- Bears the serial number of a sewing machine head, and is read when the head is tilted back out of its table.
- It lies on the front of a painted cast-iron rib under the bed. The flat part of the rib is about 25 mm high and over 300 mm long.
- Two holes of 2 mm in the rib, 42 mm apart on a level line, take drive rivets with 4 mm heads. The line runs 10 mm below the upper end of the flat part.
- The table's edge is 13 mm in front of the rib.
- It carries no load. Oil and leather dust get on it, and it is wiped with a rag.
- 2,000 a year, each with its own number.

This plate only has to stay readable and stay on. Aluminium 5052 does not rust under oil and rag, so it needs no paint that could wear off with the number. The sheet is 0.5 mm thick, since the rib carries it over its whole area.

The plate is 53 mm long and 11 mm wide. Its ends are half rounds about the rivet holes, so there is no corner for a rag to catch and lift. Each hole has 4.4 mm of metal round it.

The holes are 2.2 mm for 2 mm rivets, which takes up small errors in the 42 mm spacing, and the 4 mm heads still cover them. Between the heads 38 x 11 mm stay free for the number. Half the width is 5.5 mm, so the plate keeps 4.5 mm below the upper end of the rib's flat part.

A laser cuts outline and holes in one go, without a tool.

A blank plate would not tell one head from another, and oil and rag would take off plain ink. So the number is engraved between the places of the heads, 0.1 mm deep, which leaves 0.4 mm of sheet under it. The figures are 5 mm high, and six of them take 25.5 of the 38 mm. They are made of straight bars 0.6 mm wide. The model bears 123456 as a sample; a marking laser gives each plate its own number before it is riveted on.

The model, in CadQuery:

```python
"""Number plate."""

import cadquery as cq

RIVET_SPAN = 42
NUMBER = "123456"  # a sample: each plate has its own
FIGURE_PITCH, STROKE, DEPTH = 4.5, 0.6, 0.1

# A figure is 3 wide and 5 high, of up to seven bars: x and y of the middle, width, height
BARS = {
    "a": (0, 2.2, 3, STROKE),
    "b": (1.2, 1.1, STROKE, 2.8),
    "c": (1.2, -1.1, STROKE, 2.8),
    "d": (0, -2.2, 3, STROKE),
    "e": (-1.2, -1.1, STROKE, 2.8),
    "f": (-1.2, 1.1, STROKE, 2.8),
    "g": (0, 0, 3, STROKE),
}
FIGURES = {
    "0": "abcdef", "1": "bc", "2": "abdeg", "3": "abcdg", "4": "bcfg",
    "5": "acdfg", "6": "acdefg", "7": "abc", "8": "abcdefg", "9": "abcdfg",
}

result = (
    cq.Workplane("XY")
    .slot2D(RIVET_SPAN + 11, 11)
    .extrude(0.5)
    .faces(">Z")
    .workplane(origin=(0, 0, 0.5))
    .pushPoints([(-RIVET_SPAN / 2, 0), (RIVET_SPAN / 2, 0)])
    .hole(2.2)
)

# The engraved number
for place, figure in enumerate(NUMBER):
    middle = (place - (len(NUMBER) - 1) / 2) * FIGURE_PITCH
    for bar in FIGURES[figure]:
        x, y, width, height = BARS[bar]
        cutter = cq.Workplane("XY", origin=(middle + x, y, 0.5 - DEPTH)).box(width, height, 1, centered=(True, True, False))
        result = result.cut(cutter)
```
